- Two of these per robot, 240 a year. Each joins a fan to the outlet filter under it and presses the filter on its gaskets.
- Datum: the common middle of fan and filter, seen from above.
- Filter below: frame 96 x 112 mm, 24 mm high, with a pleated pack of 86 x 88 mm. M3 screws pass through it at (±40, ±50) into the housing's floor.
- Fan above: 80 x 80 mm, with an air opening of 76.4 mm and M3 screws at (±35.75, ±35.75). These screws reach 3 mm below the fan's underside.
- No screw may touch the filter's pack.
- Air is blown downward at about 140 Pa; leaks past the filter would carry dust into the cleanroom.
- The filter is changed every year, with the fan lifted off as one unit.

Fan and filter have different screw patterns, and the fan should stay in one piece when the filter is changed. A flat plate between them solves both: the fan is screwed to the plate, and the plate to the floor through the filter.

It has the filter's full outline, 96 x 112 mm, so it presses on the whole frame. Its 76 mm air hole lies inside the pack's 86 x 88 mm and leaves the frame covered all round.

The fan's M3 holes are tapped, which saves nuts on the filter's side. At 3 mm thick, the plate uses the full reach of those screws, and they end level with its underside. The clearance holes for the filter's screws lie 10 mm beyond the fan's edge, where a key can reach them with the fan in place.

The plate is laser-cut from 5052 sheet, tapped in a jig, tumbled and anodised. The air load is only 140 Pa x 0.0108 m² = 1.5 N.

The part in OpenSCAD (millimetres):

```openscad
// Fan plate.

$fn = 96;

CLEARANCE = 3.4;  // M3
FAN_SIZE = 80;
FAN_PITCH = 71.5;
FAN_PLATE_T = 3;
FAN_SCREW = 3;  // M3, tapped through
FAN_SCREWS = grid(both(FAN_PITCH / 2), both(FAN_PITCH / 2));
FILTER = [96, 112];
FILTER_SCREWS = grid(both(40), both(50));

function grid(firsts, seconds) = [for (a = firsts, b = seconds) [a, b]];

function both(half, middle = 0) = [middle - half, middle + half];

module drill(places, d) {
    for (p = places)
        translate(p) circle(d = d);
}

module rounded(size, radius) {
    offset(r = radius)
        square(size - 2 * [radius, radius], center = true);
}

module plate() {
    linear_extrude(FAN_PLATE_T)
        difference() {
            rounded(FILTER, 3);
            drill([[0, 0]], FAN_SIZE - 4, $fn = 240);
            drill(FILTER_SCREWS, CLEARANCE);
            drill(FAN_SCREWS, FAN_SCREW);
        }
}

plate();
```
